- Closes the back of a recessed door pull, so that fingers have a clean pocket and cannot reach the door's inside.
- Datum: pull centre on the back of the door skin; x towards the hinge, z outward. The door's back plane is z = -16.2.
- The skin's opening is 158 x 27, round-ended, centred on x = 4. Fingers curl towards the free edge, at negative x, and pull on the steel there with up to 40 N.
- The front frame has three tapered bosses, 5 mm across at most, that stand 2.4 behind the skin at (0, 93), (0, -93) and (-21.5, 0). Each has a pilot for a 2.2 x 6.5 tapping screw driven from behind.
- Ribs begin at x = 29.5.
- Yearly need: 60,000, for two doors a cabinet.

Fingers need depth, and room to hook behind the steel. The cup uses the door's full thickness: 16.2 deep outside and 14.2 inside, flush with the back plane. It is 37 wide with 2 mm walls, so the pocket reaches to x = -16.5, while the steel's edge is at -9.5. That leaves a 7 mm ledge to pull on, and the cup itself carries little.

It is moulded in ABS, parted at the rim, with 2 degrees of draft. The floor's edges are rounded, 4 outside and 2 inside, which keeps the wall even and lets dirt wipe out.

Three ears, 4.2 thick, take the frame's bosses in recesses 5.4 wide and 2.6 deep. That is 0.2 deeper than the bosses stand, so the ears close on the skin first and the screws clamp it between the two parts. Under each screw head 1.6 mm of plastic remains. Pins of the mould's core form the recesses.

CAD program (CadQuery, mm):

```python
"""Pull cup. It lies behind the skin; its ears take the bezel's bosses."""

from math import hypot
import cadquery as cq

T_SKIN = 0.8
DOOR_T = 17
CUP_W = 37
CUP_H = 172
CUP_WALL = 2
PULL_SCREWS, BOSS_D, BOSS_H, EAR_H = ((0, 93), (0, -93), (-21.5, 0)), 5, 3.2, 4.2


def slot(x, y, length, width, angle=0):
    return cq.Workplane("XY").center(x, y).slot2D(length, width, angle)


deep = DOOR_T - T_SKIN
cup = slot(0, 0, CUP_H, CUP_W, 90).extrude(-deep, taper=2)
cup = cup.faces("<Z").edges().fillet(2 * CUP_WALL)
for x, y in PULL_SCREWS:
    ear = slot(0.9 * x, 0.97 * y, 9 + hypot(0.2 * x, 0.06 * y), 9, 90 if y else 0)
    cup = cup.union(ear.extrude(-EAR_H, taper=2))

hollow = slot(0, 0, CUP_H - 2 * CUP_WALL, CUP_W - 2 * CUP_WALL, 90).extrude(CUP_WALL - deep, taper=2)
hollow = hollow.faces("<Z").edges().fillet(CUP_WALL)

result = (
    cup.cut(hollow)
    .pushPoints(PULL_SCREWS)
    .cboreHole(2 * 1.3, BOSS_D + 2 * 0.2, BOSS_H - T_SKIN + 0.2, EAR_H)
)
```
